Design the outer conductor of a 50 ohm probe line that also holds its needle. Take the upper end of its axis as datum. The top 3 mm are soldered in a connector's 1.65 mm bore, and a clamp groove 1.65 mm wide guides it straight down to 15.5 mm. The needle's point must lie 38.3 mm forward, 37.1 mm down and 7.4 mm toward the middle of the head, and the needle must dip 26 degrees and turn in 21 degrees. The needle's parts take the last 10.5 mm before the point, and their sleeve slips 2.5 mm back over this piece. Inside runs a 0.32 mm wire in PTFE 1.05 mm across, put in before forming. The point presses with 50 mN and should give a little on landing. 300 a year, for indoor laboratory use.

The piece is at once shield, arm and landing spring. Copper solders well and bends cold. A tube 1.6 mm outside with a 0.25 mm wall fits the seats and leaves a 1.1 mm bore, which gives 41.4 × ln(1.1/0.32) = 51 ohm.

It takes two bends. The line drops 27 mm, runs 19 mm forward and then heads straight for the needle's point for 12.5 mm, measured from corner to corner. The first bend has a 5 mm radius and starts 22 mm down, clear of the clamp. The second has 8 mm. The core fills the bore during bending and keeps the tube round.

At 50 mN the moment at the drop is 0.05 × 38.3 = 1.9 N mm, or 6 MPa. The point gives about 0.06 mm, which softens the landing. A careless knock of about 0.5 N will bend it, which I accept.

CAD program (CadQuery, mm):

```python
"""Left arm."""

from math import cos, radians, sin, tan
import cadquery as cq

ARM_D, ARM_WALL = 1.6, 0.25
ARM_DROP, ARM_RUN, ARM_REACH = 27, 19, 12.5  # from corner to corner
ARM_R1, ARM_R2, ARM_DIP, ARM_TOE = 5, 8, 26, 21


def arm_heading(side):
    return cq.Vector(
        -cos(radians(ARM_DIP)) * cos(radians(ARM_TOE)),
        side * cos(radians(ARM_DIP)) * sin(radians(ARM_TOE)),
        -sin(radians(ARM_DIP)),
    )


def arm_path(side):
    """Down from the connector, forward, then down and in toward the middle of the head."""
    heel, knee, heading = cq.Vector(0, 0, -ARM_DROP), cq.Vector(-ARM_RUN, 0, -ARM_DROP), arm_heading(side)
    down, ahead = cq.Vector(0, 0, -1), cq.Vector(-1, 0, 0)
    leg = ARM_R2 * tan(heading.getAngle(ahead) / 2)
    top, drop_end = cq.Vector(0, 0, 0), heel - down * ARM_R1
    run_start, run_end = heel + ahead * ARM_R1, knee - ahead * leg
    reach_start, tip = knee + heading * leg, knee + heading * ARM_REACH
    return cq.Wire.assembleEdges([
        cq.Edge.makeLine(top, drop_end),
        cq.Edge.makeTangentArc(drop_end, down, run_start),
        cq.Edge.makeLine(run_start, run_end),
        cq.Edge.makeTangentArc(run_end, ahead, reach_start),
        cq.Edge.makeLine(reach_start, tip),
    ])


side = 1

path = arm_path(side)
result = (
    cq.Workplane("XY")
    .circle(ARM_D / 2)
    .circle(ARM_D / 2 - ARM_WALL)
    .sweep(path)
)
```
